Design the male adapter on top of a prosthetic knee. Take your underside, which rests on a shim, as datum.

Above it, a modular receiver grips you with four M8 set screws: a four-sided pyramid, 17 mm across flats at the wide end, 10.5 mm high, flanks at 14°, on a spherical seat of 25 mm radius. Below it, you screw into an aluminium housing, M16 × 1; the gear starts 8.25 mm down when the shim is thinnest. The shim, 25 mm outside and 0.25 to 0.75 mm thick, is ground for each knee.

The flanks must end up square to the leg at 90 to 110 N m, about 31 kN of pull, and stay so. An M4 set screw comes in from behind, 4.2 mm below the datum with the middle shim, to lock you. Each step brings up to 1,450 N passing 72 mm in front. Sweat may reach it. We need 200 a year.

Set screws bite into the flanks and sweat reaches them, so this is 420 stainless, turned, milled and then hardened.

The dome is 36 mm across and 6 mm high. The pyramid is cut from a 19.6 mm round, which trims its corners. Each flank runs into the dome with a 2 mm radius, because a sharp corner at the narrow neck would start a crack.

The spigot is 8.1 mm long, just short of the gear. Under the head a relief of 14.6 mm diameter lets the thread run out; there 31 kN gives 31,000 / 167 mm² = 186 MPa. This pull and each step's bending meet in the corner between relief and head, where a sharp edge could start a crack, so it is turned with a 0.5 mm radius before the part is hardened. The radius lies in a groove, 1.2 mm wide and 0.6 mm deep, in the underside. A plain fillet would stand out below the underside, and the shim, whose bore must pass the 16 mm thread, can slide (16 - 14.6) / 2 = 0.7 mm aside and would ride up on it.

Two notches, 4.2 mm wide and half a turn apart, take the set screw's tip. Half a turn is 0.5 mm of pitch, which is the shim's range, so some thickness always brings a notch to the screw at full torque.

CAD program (CadQuery, mm):

```python
"""Top pyramid. Its M16 x 1 spigot is drawn up until a notch meets the set screw, which the shim brings about at 90 to 110 N m; the flanks then stand square.
The 31 kN keep it on its seat. Its own x points to the front."""

import math
import cadquery as cq

PYRAMID_H, PYRAMID_FLATS, PYRAMID_D, PYRAMID_FLANK, PYRAMID_ROOT_R, SEAT_R, NECK_RING_R = 10.5, 17, 19.6, 14, 2, 25, 10.2
PYRAMID_HOLE, TOP_DOME_R, TOP_DOME_H = (8, 5), 18, 6  # diameter and depth
SPIGOT_D = 16
SPIGOT_L = 8.1
SPIGOT_RELIEF = (7.3, 1.5)
HEAD_GROOVE = (8.5, 0.6, 0.5)  # outer radius, depth and corner radius
SPIGOT_NOTCH = (4.2, 6.5)


def dome(rim_r, height):
    """A spherical seat with the round blank of its pyramid, standing on z = 0."""
    centre, tip, hole = height - math.sqrt(SEAT_R ** 2 - NECK_RING_R ** 2), height + PYRAMID_H, PYRAMID_HOLE
    mid_r = (rim_r + NECK_RING_R) / 2
    return (
        cq.Workplane("XZ")
        .lineTo(rim_r, 0)
        .lineTo(rim_r, centre + math.sqrt(SEAT_R ** 2 - rim_r ** 2))
        .threePointArc((mid_r, centre + math.sqrt(SEAT_R ** 2 - mid_r ** 2)), (NECK_RING_R, height))
        .lineTo(PYRAMID_D / 2, height)
        .lineTo(PYRAMID_D / 2, tip - 0.6)
        .lineTo(PYRAMID_D / 2 - 0.6, tip)
        .lineTo(hole[0] / 2, tip)
        .lineTo(hole[0] / 2, tip - hole[1])
        .lineTo(0, tip - hole[1])
        .close()
        .revolve(360, (0, 0, 0), (0, 1, 0))
    )


PYRAMID_NECK = PYRAMID_FLATS - 2 * PYRAMID_H * math.tan(math.radians(PYRAMID_FLANK))


def pyramid_flanks(neck):
    """What the four flanks take from the round blank; each runs into the dome's top with a radius."""
    reach = PYRAMID_D / 2 + 2
    flank = (
        cq.Workplane("XZ")
        .polyline([(PYRAMID_NECK / 2, neck), (reach, neck), (reach, neck + PYRAMID_H), (PYRAMID_FLATS / 2, neck + PYRAMID_H)])
        .close()
        .extrude(reach, both=True)
        .edges("<X")
        .fillet(PYRAMID_ROOT_R)
    )
    waste = flank
    for turn in (90, 180, 270):
        waste = waste.union(flank.rotate((0, 0, 0), (0, 0, 1), turn))
    return waste


spigot = (
    cq.Workplane("XY", origin=(0, 0, -SPIGOT_L))
    .circle(SPIGOT_D / 2)
    .extrude(SPIGOT_L - SPIGOT_RELIEF[1])
    .faces("<Z")
    .chamfer(0.6)
    .faces(">Z")
    .workplane()
    .circle(SPIGOT_RELIEF[0])
    .extrude(SPIGOT_RELIEF[1])
)

notches = (
    cq.Workplane("XY", origin=(0, 0, -SPIGOT_L))
    .pushPoints([(SPIGOT_NOTCH[1] + 2.5, 0), (-SPIGOT_NOTCH[1] - 2.5, 0)])
    .rect(5, SPIGOT_NOTCH[0])
    .extrude(SPIGOT_L - SPIGOT_RELIEF[1] + 0.3)
)

# rounds the relief's root, clear of the shim
groove = (
    cq.Workplane("XY")
    .circle(HEAD_GROOVE[0])
    .circle(SPIGOT_RELIEF[0])
    .extrude(HEAD_GROOVE[1])
    .faces(">Z")
    .edges()
    .fillet(HEAD_GROOVE[2])
)

pyramid = (
    spigot.cut(notches)
    .union(dome(TOP_DOME_R, TOP_DOME_H))
    .cut(groove)
    .cut(pyramid_flanks(TOP_DOME_H))
)

result = pyramid
```
